A toothed wheel drives the plastic link track of a teaching robot. It has two toothed parts side by side; this is the one that sits directly on the hub. Positions are from the wheel's axis.

- Track: 14 links make one turn, pitch 10.3 mm. The links' mid-plane passes at a radius of 22.6 and their underside at 20.6. Each link has a window 2.8 mm wide across the track and 4.5 long.
- Hub: flat face with a round spigot of 8.8 mm, and four M3 screws a quarter turn apart, alternately at radii of 8.8 and 8.2.
- The second toothed part has a tooth in line with a screw at 8.8, and the teeth of both must line up.
- On the side away from the hub, the screws enter hexagon spacers 5 mm across flats.
- Torque: 0.42 N m in a jam.
- 2,000 a year, dry rooms, some dust.

A window 2.8 mm wide leaves room for a flat plate, so I cut the whole profile from 2 mm 5052-H32 by laser. The plate has 0.4 mm of air on each side. Tumbling afterwards takes off the burr, which would otherwise shave the plastic links.

The root diameter is 40.8 mm, just inside the links' underside, so they rest close to the rim. The teeth reach 47.5 mm across, 1.2 mm past the links' mid-plane. They taper from 3.8 mm at the root to 2.4 at the tip, with 1 mm radii, so they enter the 4.5 mm windows freely.

If one tooth takes a whole jam, it sees 0.42 / 0.0226 = 19 N, about 2.2 mm above its root: some 9 MPa.

A 9 mm hole fits over the spigot. The screw holes are 3.2 mm, and a tooth stands in line with one at the 8.8 radius. Turned by a quarter, the plate doesn't go on.

CAD program (FreeCAD, mm):

```python
"""Inner sprocket."""

import math
import FreeCAD as App
import Part
from FreeCAD import Vector

TEETH = 14
DISC_T = 2
SPROCKET_D, SPROCKET_ROOT_D, TOOTH_ROOT_W, TOOTH_TIP_W = 47.5, 40.8, 3.8, 2.4
TOOTH_TIP_R, TOOTH_ROOT_R = 1, 1
SPROCKET_PCD, SPROCKET_SCREWS, WHEEL_HOLE = 17, 4, 3.2
SPROCKET_KEY = 0.6  # the screws in line with a tooth stand this much further out than those in line with a gap: the two plates bolt up only with their teeth in line
HUB_PILOT_HOLE = 9


def polar(radius, degrees):
    return radius * math.cos(math.radians(degrees)), radius * math.sin(math.radians(degrees))


SPROCKET_HOLES = [polar((SPROCKET_PCD + (-1) ** k * SPROCKET_KEY) / 2, 360 * k / SPROCKET_SCREWS) for k in range(SPROCKET_SCREWS)]


def upright_edges(shape):
    return [e for e in shape.Edges if abs(e.CenterOfMass.z - DISC_T / 2) < 0.01]


def sprocket():
    """A toothed disc, with one tooth on +X."""
    root, tip = SPROCKET_ROOT_D / 2, SPROCKET_D / 2
    points = [
        Vector(root - 1, -TOOTH_ROOT_W / 2 - 0.2, 0),
        Vector(tip, -TOOTH_TIP_W / 2, 0),
        Vector(tip, TOOTH_TIP_W / 2, 0),
        Vector(root - 1, TOOTH_ROOT_W / 2 + 0.2, 0),
    ]
    tooth = Part.Face(Part.makePolygon(points + points[:1])).extrude(Vector(0, 0, DISC_T))
    tooth = tooth.makeFillet(TOOTH_TIP_R, [e for e in upright_edges(tooth) if e.CenterOfMass.x > tip - 0.01])

    teeth = [tooth.rotated(Vector(0, 0, 0), Vector(0, 0, 1), 360 * k / TEETH) for k in range(TEETH)]
    disc = Part.makeCylinder(root, DISC_T).multiFuse(teeth).removeSplitter()
    disc = disc.makeFillet(
        TOOTH_ROOT_R,
        [e for e in upright_edges(disc) if math.hypot(e.CenterOfMass.x, e.CenterOfMass.y) < root + 0.01],
    )
    return disc.cut([Part.makeCylinder(WHEEL_HOLE / 2, DISC_T + 2, Vector(x, y, -1)) for x, y in SPROCKET_HOLES])


plate = sprocket().cut(Part.makeCylinder(HUB_PILOT_HOLE / 2, DISC_T + 2, Vector(0, 0, -1)))

result = plate
Part.show(result)
```
